We need the shelf that bridges the tops of a rover's two mast legs and carries its camera head. Take the head's vertical axis as datum, x to the rover's left and y to the rear.

- Head: a 54 mm round foot that must be centred, with four M4 screws from below on a 45 mm circle, at 45 degrees. Its 22 mm motor hangs down through the shelf. A 62 × 60 mm plate lies beneath, under the screw heads.
- Legs: M4 screws from below at x ±90.2, y 12.3 and x ±97.4, y 21.9.
- A 2 kg instrument hangs from two M5 screws at x 153, y −28 and −8.
- A light fitting bolts to an end face at x −110, with M3 screws at y 4 and 14.

The top must stay free of screws outside the foot. Outdoors; three a year.

The loads are small. Even at five times its weight, the instrument's 100 N acts 56 mm beyond the outer leg screws, which makes under 6 N m. Threads set the thickness instead. The leg screws get 9 mm of M4 thread, and the drill runs on to about 12 mm. At 14 mm the top stays closed over them.

That makes a plain plate heavier than it need be, so two pockets, 36 × 48 mm and 9 mm deep, are milled from below. They lie at 52 mm to each side, clear of the plate under the head, and leave a 5 mm skin.

A 2 mm deep recess of 54.1 mm centres the head's foot, and a 24 mm hole passes its motor. At the instrument end the front edge steps 13 mm forward to give the two screws metal, and the rear corner is cut away. Recess, pockets and end threads all call for milling, from 6061-T6 plate.

The model, in CadQuery:

```python
"""Shelf. The head's axis stands at x = 0, y = 70 (NECK_Y), so each y here is 70 more than in the brief; z runs up from the underside."""

import math
import cadquery as cq

NECK_Y = 70
PITCH = {2: 0.4, 2.5: 0.45, 3: 0.5, 4: 0.7, 5: 0.8, 6: 1, 8: 1.25}
CLEAR = {2: 2.4, 2.5: 2.9, 3: 3.4, 4: 4.5, 5: 5.5}
LEG_SPLAY = 37
LEG_OFFSET = 22.5
SHELF_T = 14
HEAD_BLOCK_SCREWS = (120, 132)
SHELF_EDGE = ((-110, 40), (115, 40), (138, 27), (168, 27), (168, 62), (155, 98), (115, 108), (-110, 108))
SHELF_POCKETS, SHELF_POCKET, PAYLOAD_SCREWS = (-52, 52), (36, 48, 9), ((153, 42), (153, 62))
LOCK_Y = 54
NECK_FLANGE = 54
NECK_SUNK = 2
NECK_PCD = 45
PAN_MOTOR = (22, 48)


def sin(a):
    return math.sin(math.radians(a))


def cos(a):
    return math.cos(math.radians(a))


def tan(a):
    return math.tan(math.radians(a))


def both(points):
    """The points and their mirror images, in order round an outline."""
    return [*points, *[(-p[0], *p[1:]) for p in reversed(points)]]


def tap(d, depth, places):
    """Blind threads, drilled three pitches deeper, that go in along the workplane's normal."""
    r = round(d - PITCH[d], 2) / 2
    drilled = depth + 3 * PITCH[d]
    thread = (
        cq.Workplane("XZ")
        .polyline([(0, 0), (d / 2, 0), (d / 2, depth), (r, depth), (r, drilled), (0, drilled + r / tan(59))])
        .close()
        .revolve(360, (0, 0), (0, 1))
        .val()
    )
    return places.eachpoint(lambda loc: thread.moved(loc), useLocalCoordinates=True, combine=True)


def leg_point(s):
    return s * sin(LEG_SPLAY) + LEG_OFFSET * cos(LEG_SPLAY), s * cos(LEG_SPLAY) - LEG_OFFSET * sin(LEG_SPLAY)


LOCK_PLATE_SCREWS = (LOCK_Y + 20, LOCK_Y + 30)

pockets = (
    cq.Workplane("XY")
    .pushPoints([(x, NECK_Y + 4) for x in SHELF_POCKETS])
    .box(*SHELF_POCKET, centered=(True, True, False))
    .edges("|Z")
    .fillet(6)
)
head_block_taps = tap(4, 9, cq.Workplane("XY").pushPoints(both([leg_point(s) for s in HEAD_BLOCK_SCREWS])))
lock_plate_taps = tap(
    3,
    8,
    cq.Workplane("YZ", origin=(SHELF_EDGE[0][0], 0, SHELF_T / 2)).pushPoints([(y, 0) for y in LOCK_PLATE_SCREWS]),
)

shelf = (
    cq.Workplane("XY")
    .polyline(SHELF_EDGE)
    .close()
    .extrude(SHELF_T)
    .cut(pockets)
    .faces(">Z")
    .workplane(origin=(0, NECK_Y, SHELF_T))
    .cboreHole(PAN_MOTOR[0] + 2, NECK_FLANGE + 0.1, NECK_SUNK)
    .faces(">Z")
    .workplane(origin=(0, NECK_Y, SHELF_T))
    .polarArray(NECK_PCD / 2, 45, 360, 4)
    .hole(CLEAR[4])
    .cut(head_block_taps)
    .faces(">Z")
    .workplane(origin=(0, 0, SHELF_T))
    .pushPoints(PAYLOAD_SCREWS)
    .hole(5)  # added sensors hang under the overhang, out of the head's sweep
    .cut(lock_plate_taps)
)

result = shelf
```
